- Passes under the heel of the wearer's shoe and lifts it when an ankle aid pulls.
- Datum: ankle axis at the leg's middle; x back, y across, z up. The ground is at z = -120.
- It joins two upright foot plates with outer faces at y = ±63 and lower edges at z = -106. Each has M4 threads at x = -6 and 14, and a 4 mm dowel between them at x = 4, all at z = -96. A heel lever also joins the plates, with a second dowel in each at x = 22.4, z = -41. Together the dowels must bring both ankle pivots into line.
- Shoe: up to 100 mm wide, with 70 mm of heel.
- A 1.5 mm rubber tread goes underneath.
- Other parts begin above z = -74; keep within y = ±75.
- Load: 320 N of lift, spread over the heel.
- Wet floors, grit. 120 a year, no press tools.

Anything under the heel raises the wearer, so the floor must be thin but still carry 320 N between the plates. A U folded from 4 mm 5052-H32 does this; the alloy bends without cracking and needs no press tool.

Taken as freely supported over 130 mm, the floor sees about 7.6 N m. An 18 × 88 mm window leaves two 11 mm strips, which gives about 130 MPa. H32 sheet yields at about 190 MPa; soft 5052, at about 90 MPa, would not do. The window saves weight where the load allows it.

The strap is 40 mm wide and its arms rise 30.5 mm, enough for the screws and dowel above the 8 mm bends. Dowel and screw holes are made after bending, in one jig, because the brake's scatter would otherwise put the two pivots out of line. The screw heads are countersunk so that they do not catch on the other foot.

The part in build123d (millimetres):

```python
"""Heel stirrup. x back, y across, z up, from the middle of the floor's underside, which lies at x = 4, z = -118.5 from the ankle axis."""

import math
from build123d import *

ANKLE_HEIGHT = 120
SIDES = (-1, 1)  # left, right
CLEARANCE = {2: 2.4, 2.5: 2.9, 3: 3.4, 4: 4.5, 5: 5.5, 6: 6.6}
SINK = 2.24  # head of an ISO 10642 screw, in diameters
CORNER = 2.5
PLATE_INSIDE, PLATE_T = 59, 4
PLATE_OUTSIDE = PLATE_INSIDE + PLATE_T
TREAD_T = 1.5
STIRRUP_FLOOR = TREAD_T - ANKLE_HEIGHT
STIRRUP_X, STIRRUP_WIDTH, STIRRUP_HEIGHT, STIRRUP_T, STIRRUP_BEND = 4, 40, 30.5, 4, 8
STIRRUP_DOWEL = (STIRRUP_X, -96)
STIRRUP_SCREWS = [(STIRRUP_X + x, STIRRUP_DOWEL[1]) for x in (-10, 10)]
STIRRUP_WINDOW, STIRRUP_WINDOW_R = (18, 88), 6
FRAME_DOWEL = (4, 8)  # diameter, length; each plate has one in this stirrup and one in the heel lever, which bring both pivots onto one axis


def both_halves(half):
    return [*half, *[(-x, y, r) for x, y, r in reversed(half)]]


def rounded(corners, closed=True):
    """Lines and tangent arcs through corners (x, y, radius)."""
    points, arcs = [Vector(c[0], c[1]) for c in corners], []
    for k, (p, c) in enumerate(zip(points, corners)):
        if c[2] == 0:
            arcs.append((p, p, p))
            continue
        a, b = (points[k - 1] - p).normalized(), (points[(k + 1) % len(points)] - p).normalized()
        half = math.radians(a.get_angle(b)) / 2
        back = c[2] / math.tan(half)
        arcs.append((p + a * back, p + (a + b).normalized() * (c[2] / math.sin(half) - c[2]), p + b * back))
    edges = []
    for k, (start, middle, end) in enumerate(arcs):
        if (end - start).length > 1e-6:
            edges.append(Edge.make_three_point_arc(start, middle, end))
        following = arcs[(k + 1) % len(arcs)][0]
        if (closed or k < len(arcs) - 1) and (following - end).length > 1e-6:
            edges.append(Edge.make_line(end, following))
    return edges


def outline(corners):
    face = Face(Wire(rounded(corners)))
    return face if face.normal_at().Z > 0 else -face


def beside(corners, distance, closed=False):
    """The same corners, moved to the left of their path by distance."""
    points, moved = [Vector(c[0], c[1]) for c in corners], []
    for k, (p, c) in enumerate(zip(points, corners)):
        before, after = p - points[k - 1], points[(k + 1) % len(points)] - p
        a = (before if closed or k else after).normalized()
        b = (after if closed or k < len(points) - 1 else before).normalized()
        q = p + Vector(-a.Y - b.Y, a.X + b.X) * (distance / (1 + a.dot(b)))
        moved.append((q.X, q.Y, c[2] and max(c[2] - distance * math.copysign(1, a.cross(b).Z), 0)))
    return moved


def strip(path, thickness):
    """The edge of a bent strip whose middle follows path."""
    return outline(beside(path, -thickness / 2) + beside(path, thickness / 2)[::-1])


def facing(origin, z_dir, x_dir=None):
    return (Plane(origin, x_dir, z_dir) if x_dir else Plane(origin, z_dir=z_dir)).location


STIRRUP_PATH = both_halves([(-PLATE_OUTSIDE - STIRRUP_T / 2, STIRRUP_HEIGHT, 0), (-PLATE_OUTSIDE - STIRRUP_T / 2, STIRRUP_T / 2, STIRRUP_BEND + STIRRUP_T / 2)])

with BuildPart() as stirrup:
    with BuildSketch(Plane.YZ):
        add(strip(STIRRUP_PATH, STIRRUP_T))
    extrude(amount=STIRRUP_WIDTH / 2, both=True)
    fillet(stirrup.edges().filter_by(Axis.Y).group_by(Axis.Z)[-1], CORNER)
    with BuildSketch():
        RectangleRounded(*STIRRUP_WINDOW, STIRRUP_WINDOW_R)
    extrude(amount=STIRRUP_T, mode=Mode.SUBTRACT)
    with Locations(*[facing((x - STIRRUP_X, s * (PLATE_OUTSIDE + STIRRUP_T), z - STIRRUP_FLOOR), (0, s, 0)) for x, z in STIRRUP_SCREWS for s in SIDES]):
        CounterSinkHole(CLEARANCE[4] / 2, SINK * 2, STIRRUP_T + 1, 90)
    with Locations(facing((0, 0, STIRRUP_DOWEL[1] - STIRRUP_FLOOR), (0, 1, 0))):
        Hole(FRAME_DOWEL[0] / 2)

result = stirrup.part
```
